Design the right half of an operator's console for a clinic machine, five a year. Datum: x forward from the tray rim's rear edge, y outward from the centre seam, z up from the mounting plate.

- The console continues the tray's rim: top at z = 36, outer side at y = 225, rear corner radius 28.
- The left half meets it at y = 0. Its outer face starts at x = 0, z = 44, rises forward at 24.5 degrees to a flat top at z = 136, and ends at x = 227.
- Two 22 mm push buttons sit on the seam, 56 and 130 mm up the slope. A third belongs 45 mm from the seam, at 93 mm. A round recess, 150 mm across and 1.5 mm deep, surrounds them.
- This half also takes a 22 mm emergency stop, which may be struck with 100 N.
- The plate accepts 4.2 mm tapping screws from below at x = 105 and 180, y = 178.
- Slides and leads move in and out through the front.

Five a year rules out a mould, and the shape is a hollow wedge with bosses inside, so I print it in PA12, sand it and paint it. The wall is 4 mm. Outer edges are rounded by 6 mm, except for the square ones at the open front, and the bend between slope and top by 60 mm.

Two 12 mm pillars run from the mounting plate up to the underside of the slope. Each has a 3.3 mm pilot hole, 18 mm deep, for its tapping screw. Their tops are cut at the slope's angle and merge with it over the full 12 mm. A flat top, 4 mm below the slope's face, would join over the rear 7 mm only and leave a gap of up to 2.3 mm in front. I put the emergency stop at the outer side, 139 mm up the slope and 153 mm from the seam. In plan that's 33 mm from the rear pillar, so a blow goes into the plate and doesn't bend the panel's middle.

Switch holes are 22.5 mm. The two on the seam are half holes that the other half completes. The front wall is cut away except for a frame, 15 mm wide at the side and 12 mm at the top, which leaves the way free for slides and leads.

CAD program (build123d, mm):

```python
"""Near console, the right half. The brief's origin lies at x = -345, y = 0, z = 862 here, and its outward y is -y."""

import functools
from build123d import *

UP = (0, 0, 1)
DOWN = (0, 0, -1)
FRONT = (1, 0, 0)
FAR = (0, 1, 0)
UNDER = (Align.CENTER, Align.CENTER, Align.MAX)
SIDES = (-1, 1)
PILOT = 3.3
WALL = 3
TRAY_Z = 851
TRAY_TOP = 898
TRAY_REAR, TRAY_FRONT, TRAY_HALF, TRAY_REAR_R, TRAY_FRONT_R = -345, 118, 225, 28, 130
CONSOLE_FRONT, CONSOLE_TOP, CONSOLE_LOW, CONSOLE_SLOPE, CONSOLE_WALL, CONSOLE_ROUND = -118, 998, 906, 24.5, 4, 6
CONSOLE_PILLARS = [(x, s * 178) for x in (-240, -165) for s in SIDES]
DISH_AT, DISH_D, DISH_DEEP = 93, 150, 1.5
BUTTONS = [(DISH_AT - 37, 0), (DISH_AT + 37, 0), (DISH_AT, -45), (DISH_AT, 45)]
STOP_AT, PANEL_HOLE = (139, -153), 22.5
STAGE_Z, STAGE_T = TRAY_Z + WALL, 8
STAGE_TOP = STAGE_Z + STAGE_T


def level(points, z):
    return [(p[0], p[1], z) for p in points]


def seat(point, way=UP, along=None):
    """A place on a face: z points out of the face."""
    way, along = Vector(way).normalized(), Vector(along or (FRONT if abs(way[0]) < 0.9 else FAR))
    return Location(Plane(point, along - way * along.dot(way), way))


def within(place, points):
    return [tuple((place * Pos(*p)).position) for p in points]


def way_of(place, way=UP):
    return tuple(round(v, 12) for v in (place * Pos(*way)).position - place.position)


def block(x, y, z, mode=Mode.ADD):
    with Locations((sum(x) / 2, sum(y) / 2, sum(z) / 2)):
        Box(abs(x[1] - x[0]), abs(y[1] - y[0]), abs(z[1] - z[0]), mode=mode)


def barrel(d, z0, z1, at=(0, 0), mode=Mode.ADD):
    with Locations((at[0], at[1], (z0 + z1) / 2)):
        Cylinder(d / 2, abs(z1 - z0), mode=mode)


def drill(points, way, d, depth):
    with Locations(*[seat(p, way) for p in points]):
        Cylinder(d / 2, depth, align=UNDER, mode=Mode.SUBTRACT)


def outline(corners):
    """A face through corners (x, y) or (x, y, radius)."""
    with BuildSketch(mode=Mode.PRIVATE) as shape:
        with BuildLine():
            Polyline(*[c[:2] for c in corners], close=True)
        make_face()
        for x, y, r in (c for c in corners if len(c) > 2):
            fillet(shape.vertices().sort_by_distance((x, y, 0))[0], r)
    face = shape.face()
    return face if face.normal_at().Z > 0 else -face


PANEL = Pos(TRAY_REAR, 0, CONSOLE_LOW) * Rot(0, -CONSOLE_SLOPE, 0)


def tray_plan(rear, front, half, inset):
    rear, front, half = rear + inset, front - inset, half - inset
    return outline([(rear, -half, TRAY_REAR_R - inset), (front, -half, TRAY_FRONT_R - inset), (front, half, TRAY_FRONT_R - inset), (rear, half, TRAY_REAR_R - inset)])


@functools.cache
def console_body(inset):
    """The console's wedge, or the room within it."""
    with BuildPart() as body:
        extrude(Pos(0, 0, TRAY_TOP - inset) * tray_plan(TRAY_REAR, TRAY_FRONT, TRAY_HALF, inset), CONSOLE_TOP - TRAY_TOP, UP)
        split(bisect_by=Plane(PANEL).offset(-inset), keep=Keep.BOTTOM)
        if not inset:
            fillet([e for e in body.edges().filter_by(Axis.Y) if e.center().Z > CONSOLE_TOP - 1 and e.center().X < 0], 60)
            fillet([e for e in body.edges() if e.bounding_box().min.Z > TRAY_TOP + 1 and (abs(e.center().Y) > 1 or abs(e.center().X) > 300 or e.center().X > 0)], CONSOLE_ROUND)
        split(bisect_by=Plane.YZ.offset(CONSOLE_FRONT - inset), keep=Keep.BOTTOM)
    return body.part


def console_pillar(x, y):
    """It ends at the slope's angle, halfway through the wall, so that it joins the slope over its full width."""
    with BuildPart() as pillar:
        barrel(12, STAGE_TOP, CONSOLE_TOP, (x, y))
        split(bisect_by=Plane(PANEL).offset(-CONSOLE_WALL / 2), keep=Keep.BOTTOM)
    return pillar.part


def console_half(side):
    with BuildPart() as console:
        add(console_body(0))
        add(console_body(CONSOLE_WALL), mode=Mode.SUBTRACT)
        block((CONSOLE_FRONT - 5, CONSOLE_FRONT), (15 - TRAY_HALF, TRAY_HALF - 15), (TRAY_TOP, CONSOLE_TOP - 12), Mode.SUBTRACT)  # open at the front for slides and leads
        for x, y in CONSOLE_PILLARS:
            add(console_pillar(x, y))
        drill(level(CONSOLE_PILLARS, STAGE_TOP), DOWN, PILOT, 18)
        with Locations(PANEL * Pos(DISH_AT, 0, 0)):
            Cone(DISH_D / 2 - 8, DISH_D / 2 + 8, 2 * DISH_DEEP, mode=Mode.SUBTRACT)
        drill(within(PANEL, level(BUTTONS + [STOP_AT], 1)), way_of(PANEL), PANEL_HOLE, CONSOLE_WALL + 2)
        block((-400, 0), (0, side * 300), (TRAY_Z, CONSOLE_TOP + 1), Mode.INTERSECT)
    return console.part


@functools.cache
def make_near_console():
    return console_half(-1)


result = make_near_console()
```
